- Covers the engine-room opening in an amphibian's aft deck, and is also the platform for 250 kg of lashed test gear.
- It lies on a flat steel frame, 1720 × 520 outside with 20 corners and 1669 × 469 inside, standing 8 above the deck.
- A foam gasket, 14 wide and 12 thick, lies on the deck just inside the frame.
- The frame has M6 threads, measured from its centre: nine along each long side at y ±247, 211.75 apart from x -847 to 847, and one in the middle of each end at x ±847.
- The gear may stand on as little as 0.5 m of the length.
- One person lifts it off; at most 20 kg.
- Salt spray and waves on deck. One a year.

The hand-lift limit settles the material. In steel, 5 mm over 1720 × 520 weighs 35 kg; in 5052 aluminium it is 12 kg, and this alloy stands salt water.

The plate spans 469 between the frame's long sides. With 250 kg on 0.5 m of length, the pressure is 10.5 kPa, and a simply supported strip sees 0.75 × 0.0105 × 469² / 5² = 69 MPa. That is well under its yield of about 190, so it needs no ribs. It sags by about 9 mm, which lashed gear can stand.

It is cut by laser to the frame's outline, with the same 20 corners, so no edge stands out to catch a rope. Twenty 7 mm holes take M6 screws with room for the frame's welding errors.

The flat underside seats on the frame, which squeezes the gasket from 12 to 8. The frame thus sets the squeeze, however hard the screws are tightened.

The part in build123d (millimetres):

```python
"""Hatch. The frame's centre lies at x = 1170, y = 0, and the underside at z = 0."""

import functools
from build123d import *

HATCH_X, HATCH_L, HATCH_W, HATCH_LAP, HATCH_T = 1170, 1640, 440, 40, 5
GASKET_W = 14
HATCH_SCREWS = [(HATCH_X + k * (HATCH_L + HATCH_LAP + GASKET_W) / 8, s * (HATCH_W + HATCH_LAP + GASKET_W) / 2) for k in range(-4, 5) for s in (-1, 1)]
HATCH_SCREWS += [(HATCH_X + s * (HATCH_L + HATCH_LAP + GASKET_W) / 2, 0) for s in (-1, 1)]


def dots(points, d, plane=Plane.XY):
    """A sketch of equal circles."""
    with BuildSketch() as sketch:
        with Locations(*[tuple(p) for p in points]):
            Circle(d / 2)
    return plane * sketch.sketch


def plate(length, width, corner=0, at=(0, 0), plane=Plane.XY):
    """A sketch of a rectangle with round corners."""
    with BuildSketch() as sketch:
        with Locations(at):
            RectangleRounded(length, width, corner) if corner else Rectangle(length, width)
    return plane * sketch.sketch


def round_hatch(margin):
    return plate(HATCH_L + 2 * margin, HATCH_W + 2 * margin, 20, (HATCH_X, 0))


@functools.cache
def make_hatch():
    with BuildPart() as hatch:
        extrude(round_hatch(HATCH_LAP), HATCH_T)
        extrude(dots(HATCH_SCREWS, 7), HATCH_T, mode=Mode.SUBTRACT)
    return hatch.part


result = make_hatch()
```
